A square box hangs under a positioner's cradle and shields a motor from weld spatter. This piece forms its −X and −Y sides; a separate piece closes the other two, and the two are joined at the corners.

Datum is the box's centre line and the cradle's underside. The floor plate is 160 mm square with 4 mm corner radii, and its top lies 246 mm below the cradle. A flange 156 mm square and 5 mm thick fits inside at the top. Behind the grommet it has a notch 25 mm wide, open to the −X side, which lets the grommet's lip and the cable pass. The motor's cable enters through the −X side in a rubber grommet: groove 20 mm across and 2 mm wide, lips 23 mm, centre at Y +46 and 11.5 mm below the cradle. The box comes off downward for service, and cable and grommet must then stay with the cradle, still connected. There is no load beyond the box's own weight and the odd knock. Quantity: 200 a year.

Two sides from one sheet save a corner weld, so I bend a single piece of DC01 into an L. That also leaves only two upright seams to close the box. The grommet's groove asks for 2 mm sheet, which is stiff enough for a spatter guard and can be welded without burning through.

The wall is 246 mm high, from floor to cradle. Its outer faces line up with the 160 mm floor, and the 156 mm flange fits inside. The bend has a 4 mm outer radius, like the floor's corners. The −X leg stops 2 mm short of the far corner, where the edge of the neighbouring sheet closes it.

A round cable hole would hold the box captive on its lead. I cut a 20 mm slot instead, with a round bottom at the grommet's centre and an open top. Lowering the box slides it off the grommet, which stays above with its cable. Refitted, the cradle caps the slot from above. Beside the grommet's round lips the slot's two upper corners stay open, each up to 5.8 mm high and about 17 mm² in area. They face sideways at every tilt of the cradle, so falling spatter passes them by; only a stray bounce can get in.

Laser cutting makes outline and slot in one go before the bend.

CAD program (CadQuery, mm):

```python
"""Box cable wall. The notch is open at the top, so that the box comes off and leaves lead and grommet on the cradle.
z = 0 is the top of the box's floor plate, 246 below the cradle; CRADLE_BOTTOM, BOX_BOTTOM and the cable hole's height count from the ground"""

import cadquery as cq

GROMMET = 20
COVER_SHEET = 2
CRADLE_BOTTOM = 508
BOX = 160
BOX_BOTTOM = 260
BOX_CABLE_HOLE = ((46, CRADLE_BOTTOM - GROMMET / 2 - 1.5), GROMMET)

BOX_HIGH = CRADLE_BOTTOM - BOX_BOTTOM - COVER_SHEET


def box_wall():
    """Two sides of the box under the cradle."""
    half, t = BOX / 2, COVER_SHEET
    return (
        cq.Workplane("XY")
        .polyline([(-half, half - t), (-half, -half), (half, -half), (half, t - half), (t - half, t - half), (t - half, half - t)])
        .close()
        .extrude(BOX_HIGH)
        .edges("|Z and <X and <Y")
        .fillet(2 * t)
        .edges(cq.selectors.NearestToPointSelector((t - half, t - half, BOX_HIGH / 2)))
        .fillet(t)
    )


(y, z), hole = BOX_CABLE_HOLE
notch = (
    cq.Workplane("YZ", origin=(-BOX / 2, y, z - BOX_BOTTOM - COVER_SHEET))
    .circle(hole / 2)
    .extrude(COVER_SHEET)
    .moveTo(0, hole / 2)
    .rect(hole, hole)
    .extrude(COVER_SHEET)
)

result = box_wall().cut(notch)
```
